The status lamp of a small drone sits on a circuit board inside the nose, and its light has to show at the nose's tip. Ahead of the board's front face, on the lamp's axis, a boss in the nose begins at 9.7 mm and ends at the outside at 14.6 mm, with a 3.0 mm bore right through. The piece goes in from behind, must not be pushed out through the front or touch the lamp, which needs 1 mm, and has to stand knocks on the nose; 200,000 a year.

Light must cross about 13 mm and survive a bump, so this is a solid rod of clear polycarbonate, which is tougher than acrylic. It is 13.4 mm long: it starts 1.2 mm ahead of the board, clear of the lamp, and ends level with the boss.

The front part is 2.8 mm across, an easy fit in the 3.0 mm bore. A collar 3.8 mm across and 1 mm thick bears on the boss's rear face and keeps the rod from coming out forward; cement in the bore keeps a knock from pushing it back. The mould parts at that collar and is gated there, so both end faces stay free of marks and pass the light. From the collar the rod narrows both ways for draft, to 2.4 mm at the lamp. The front edge is chamfered, which helps it into the bore.

CAD program (build123d, mm):

```python
"""Light pipe. Leads the status lamp to the nose; its collar lies behind the nose's boss.

z = 0 is the end at the lamp, 1.2 ahead of the board's front face, and +z points to the nose's tip.
LAMP_Y (the board's back), PIPE_COLLAR and PIPE_FRONT are places along the drone, whose nose points to -y.
"""

from build123d import *

LAMP_Y = -65
PIPE_D = 2.8
PIPE_FRONT = -80.4
PIPE_COLLAR = -75.5
PIPE_GAP = 1.2
SMALL_BOARD_T = 0.8


def turned(profile, on=Plane.XY):
    """A profile (radius, height) revolved about the plane's normal."""
    return on * Solid.revolve(Face(Wire.make_polygon([(r, 0, z) for r, z in profile])), 360, Axis.Z)


r, length = PIPE_D / 2, LAMP_Y - SMALL_BOARD_T - PIPE_GAP - PIPE_FRONT
collar = length + PIPE_FRONT - PIPE_COLLAR
with BuildPart() as pipe:
    add(turned([(0, 0), (r - 0.2, 0), (r, collar - 1), (r + 0.5, collar - 1), (r + 0.5, collar), (r + 0.02, collar), (r - 0.03, length - 0.5),
                (r - 0.6, length), (0, length)]))

result = pipe.part
```
